This part joins a drone's two side skids under the belly and is the landing gear's only spring. Coordinates: x from the centreline, y fore and aft from the part's middle, z from the ground.

In the middle it hangs on four M4 screws at x = ±18, y = ±14. They pull it up against spacers, 8 mm across, that end at z = 115. The belly is 1 mm above that.

Each skid is a 4 mm plate that leans 66° from level, its foot outward. Two M4 bolts hold it, at y = 0. On the skid's inner face they lie at (x, z) = (106.3, 81.4) and (111.2, 70.4). The foot touches the ground at x = 142.

In the worst landing this part takes 380 N upward at one foot. It must spring back without a set. Grass, grit and rain are normal. Two per aircraft, 120 a year.

A spring this short needs a high yield for its stiffness, so I use 7075-T6 sheet, 4 mm thick. It is laser-cut as a flat leaf, bent four times, drilled and painted.

The moment falls from the screws to the foot, so the leaf tapers: 72 mm wide at the screws, 56 at x = 40 and 30 at the skids. That spreads the bending along its length. The weakest section runs through two screw holes, where 63 mm remains: 380 × 124 / 168 = 280 MPa, against a yield near 500. At x = 40 it is about 260 MPa. Without the extra width at the screws, the holes would govern far more.

The middle stays flat to about x = 56, then slopes down 24° to a second bend, where it turns to the skid's 66°. This hard alloy cracks in tight bends. The inside radii are 24 mm, six times the thickness, which is about what handbooks ask for when 7075-T6 of this thickness is bent cold. At 20 mm, five times, they would be 4 mm too tight. Both skid bolts still lie on the flat of the flange. A 39 mm flange takes both skid bolts.

The model, in OpenSCAD:

```openscad
// Leg bow.

$fn = 96;
eps = 0.01;

M4_CLEAR = 4.5;
PARTING = 178;
BELLY = 116;
LEG_Z = BELLY - 1;
LEG_T = 4;
LEG_W = 30;
LEG_BEND_R = 24;
LEG_CORNER = 4;
LEG_TAPER = [[24, 72], [40, 56], [94, LEG_W]];  // x and width; it is widest at the screws, so that their holes weaken it less
LEG_FLAT = 62;
LEG_SLOPE = 24;
LEG_SHOULDER = 40;
LEG_FLANGE = 39;
SKID_SLOPE = 66;
LEG_BOLTS = [19, 31];
LEG_SCREWS = [for (x = [-18, 18], y = [-14, 14]) [x, y]];

// Directions in the XZ plane: down a slope, and square out of it.
function along(slope) = [cos(slope), -sin(slope)];
function outward(slope) = [sin(slope), cos(slope)];
function reversed(points) = [for (i = [len(points) - 1:-1:0]) points[i]];

KNEE = [LEG_FLAT, LEG_Z] + LEG_SHOULDER * along(LEG_SLOPE);
end = KNEE + LEG_FLANGE * along(SKID_SLOPE);

// The arc that rounds a corner of the back between two slopes, at a depth below the back.
function bend(corner, from, to, depth) =
    let (r = LEG_BEND_R + LEG_T,
         centre = corner - r / cos((to - from) / 2) * outward((from + to) / 2))
    [for (a = [from:1:to]) centre + (r - depth) * outward(a)];

// One half of the bow's line, from the middle to the end of the leg.
function back(depth) = concat(
    bend([LEG_FLAT, LEG_Z], 0, LEG_SLOPE, depth),
    bend(KNEE, LEG_SLOPE, SKID_SLOPE, depth),
    [end - depth * outward(SKID_SLOPE)]
);

module profile() {
    half = concat(back(0), reversed(back(LEG_T)));
    polygon(concat(half, [for (p = reversed(half)) [-p[0], p[1]]]));
}

// The plan of a leaf that reaches so far each way along x. Rows: x, width.
module tapered(rows, reach) {
    edge = concat(
        [[reach, rows[len(rows) - 1][1] / 2]],
        [for (row = reversed(rows)) [row[0], row[1] / 2]]
    );
    upper = concat(edge, [for (p = reversed(edge)) [-p[0], p[1]]]);
    polygon(concat(upper, [for (p = upper) -p]));
}

// Places its children on both legs: origin at the knee, x down the leg, z out of its back.
module legs() {
    for (side = [0, 1])
        mirror([side, 0, 0])
            translate([KNEE[0], 0, KNEE[1]])
                rotate([0, SKID_SLOPE, 0])
                    children();
}

module corner_cutter() {
    translate([LEG_FLANGE - LEG_CORNER, LEG_W / 2 - LEG_CORNER, -LEG_T - 1])
        linear_extrude(LEG_T + 2)
            difference() {
                square(LEG_CORNER + eps);
                circle(LEG_CORNER);
            }
}

difference() {
    intersection() {
        rotate([90, 0, 0])
            linear_extrude(2 * LEG_TAPER[0][1], center = true)
                profile();
        linear_extrude(PARTING)
            tapered(LEG_TAPER, 200);
    }

    legs() {
        for (side = [0, 1])
            mirror([0, side, 0])
                corner_cutter();
        for (down = LEG_BOLTS)
            translate([down, 0, -LEG_T / 2])
                cylinder(d = M4_CLEAR, h = 2 * LEG_T, center = true);
    }

    for (p = LEG_SCREWS)
        translate([p[0], p[1], LEG_Z - 2 * LEG_T])
            cylinder(d = M4_CLEAR, h = 2 * LEG_T + eps);
}
```
